- In a vacuum trap, air and liquid come in through the polypropylene head. This part leads them down into the bowl, so that liquid isn't drawn across to the outlet.
- Datum: the roof of the head's chamber. The inlet is a 4.5 mm hole in it, 21.9 mm from the bowl's axis. Its cross channel, 4 mm wide, begins 5.6 mm above the roof.
- The outlet, 3.2 mm wide, opens in the same roof, 18 mm away.
- The bowl, 56 mm across inside, screws on from below by hand; its rim comes to 5.4 mm under the roof.
- A level switch ends the run when liquid reaches its tip, 10.4 mm under the roof.
- Media: air, water and 2.38% TMAH, at 85 kPa below atmosphere. No load beyond its own weight.
- 150 a year.

How far the tube hangs down decides whether the trap works. It ends 9.5 mm under the roof. That is 4.1 mm below the bowl's rim, so liquid falls into the bowl and not onto the joint. It is also 0.9 mm above the switch's tip, so the end is still clear when the liquid first touches the switch.

The tube is 14 mm long, 5 mm outside and 3 mm inside, cut from drawn 316 tube, which stands the developer. Its upper 4.5 mm are turned down to 4.6 mm, a press fit in the 4.5 mm hole, with one groove into which the plastic creeps. The step to 5 mm stops against the roof. The upper end then lies 1.1 mm short of the cross channel and doesn't narrow it.

Beside the tube, 3.6 mm remain to the bowl's wall, so the bowl screws on without touching it.

The model, in FreeCAD:

```python
"""Dip tube, drawn upside down: its upper end lies on z = 0, the roof of the head's chamber on z = 4.5, and z points down into the bowl."""

import FreeCAD as App
import Part
from FreeCAD import Vector

LEAD_IN = 0.7
RIB_GRIP, RIB_DEPTH, RIB_W, RIB_GAP = 0.1, 0.2, 1.2, 1.1  # barbs on what is pressed into a reamed hole in plastic
DIP_TUBE, DIP_TUBE_SEAT, DIP_TUBE_BURIED = (5, 3, 14), 4.5, 4.5  # across, bore, long


def groove(piece, d, start, end):
    """Turns the piece down to d between two heights."""
    base = Vector(0, 0, start)
    ring = Part.makeCylinder(d, end - start, base).cut(Part.makeCylinder(d / 2, end - start, base))
    return piece.cut(ring)


def rib_grooves(seat, count=1):
    return [(seat + RIB_GRIP - 2 * RIB_DEPTH, RIB_W + k * (RIB_W + RIB_GAP), (k + 1) * (RIB_W + RIB_GAP)) for k in range(count)]


def barbed_end(seat, length, count=1):
    """Its tip lies on z = 0. The plastic round it creeps in behind the barbs."""
    crest = seat + RIB_GRIP
    tip = Part.makeCone(crest / 2 - RIB_DEPTH, crest / 2, LEAD_IN)
    end = tip.fuse(Part.makeCylinder(crest / 2, length - LEAD_IN, Vector(0, 0, LEAD_IN)))
    for each in rib_grooves(seat, count):
        end = groove(end, *each)
    return end


d, bore, long = DIP_TUBE
tube = barbed_end(DIP_TUBE_SEAT, DIP_TUBE_BURIED)
tube = tube.fuse(Part.makeCylinder(d / 2, long - DIP_TUBE_BURIED, Vector(0, 0, DIP_TUBE_BURIED)))
tube = tube.cut(Part.makeCylinder(bore / 2, long + 2, Vector(0, 0, -1)))

result = tube.removeSplitter()
Part.show(result)
```
